- Strong insert for a moulded phenolic door handle. It carries the hand's torque to the latch spindle.
- Datum: the spindle's axis, and the door's face.
- The spindle ends in a 9.0 mm square, corners turned to 11.94, from 28 to 32.8 above the door. The insert goes on there before moulding, and must have no play.
- The handle is 38 high. Its head ends 18 above the axis and is about 28 wide. Its grip runs down to 116 from the axis.
- At 70 from the axis the grip is 28 wide, and its back is 25 above the door.
- The resin must not slide along the insert, and should cover it by 2.5 or more.
- Load: 100 N across the grip, 90 from the axis. Pulling the door open takes about 10 N.
- 600 handles a year.

Phenolic is brittle, and a square hole in it would crack from the corners. A flat S235 arm takes the torque instead: 4.76 thick, as long as the spindle's square, and 18 wide.

It runs from 10 above the axis to 70 below, so the grip is backed to well past its middle. The resin keeps about 5 mm at each side and 3 behind the tip.

The square hole is 8.95, which presses on by 0.05 and leaves no play to feel. There the section is weakest: 100 × 90 ÷ 225 mm³ = 40 MPa. Two 6 mm holes, 40 and 60 from the axis, let resin through and lock it. The laser cuts the outline and the round holes to size. It holds only about 0.1, which could leave the square loose on the spindle, so it cuts the square to 8.6 and a push broach opens it to 8.96, within 0.02. Tumbling takes the sharp edges off, and zinc plating follows, which closes the square to 8.95.

The model, in build123d:

```python
"""Handle core. z is the spindle's axis, and z = 0 the insert's back, 28 above the door's face; the grip runs toward -y."""

from build123d import *

T_HEAVY = 4.76
RUNNING_FIT = 0.06  # comes off the shaft
SPINDLE_DIAMETER = 12
SPINDLE_SQUARE = 9
CORE_LENGTH = 70
CORE_HEEL = 10
CORE_WIDTH = 18
CORE_KEYS = (40, 60)
CUT = Mode.SUBTRACT


def boss(diameter, start, end, at=((0, 0),), plane=Plane.XY, mode=Mode.ADD):
    with BuildSketch(plane.offset(start)) as outline:
        with Locations(*at):
            Circle(diameter / 2)
    extrude(outline.sketch, end - start, dir=plane.z_dir, mode=mode)


def holes(diameter, start, end, at=((0, 0),), plane=Plane.XY):
    boss(diameter, start, end, at, plane, CUT)


def slab(width, height, radius, start, end, at=((0, 0),), plane=Plane.XY, mode=Mode.ADD):
    with BuildSketch(plane.offset(start)) as outline:
        with Locations(*at):
            RectangleRounded(width, height, radius) if radius else Rectangle(width, height)
    extrude(outline.sketch, end - start, dir=plane.z_dir, mode=mode)


def spindle_square(start, end, mode=Mode.ADD, tight=0):
    with BuildSketch(Plane.XY.offset(start)) as square:
        Rectangle(SPINDLE_SQUARE - tight, SPINDLE_SQUARE - tight)
        Circle((SPINDLE_DIAMETER - RUNNING_FIT - tight) / 2, mode=Mode.INTERSECT)
    extrude(square.sketch, end - start, mode=mode)


with BuildPart() as core:
    slab(CORE_WIDTH, CORE_LENGTH + CORE_HEEL, 8, 0, T_HEAVY, [(0, (CORE_HEEL - CORE_LENGTH) / 2)])
    spindle_square(0, T_HEAVY, CUT, tight=0.05)
    holes(6, 0, T_HEAVY, [(0, -y) for y in CORE_KEYS])  # the moulding keys through these

result = core.part
```
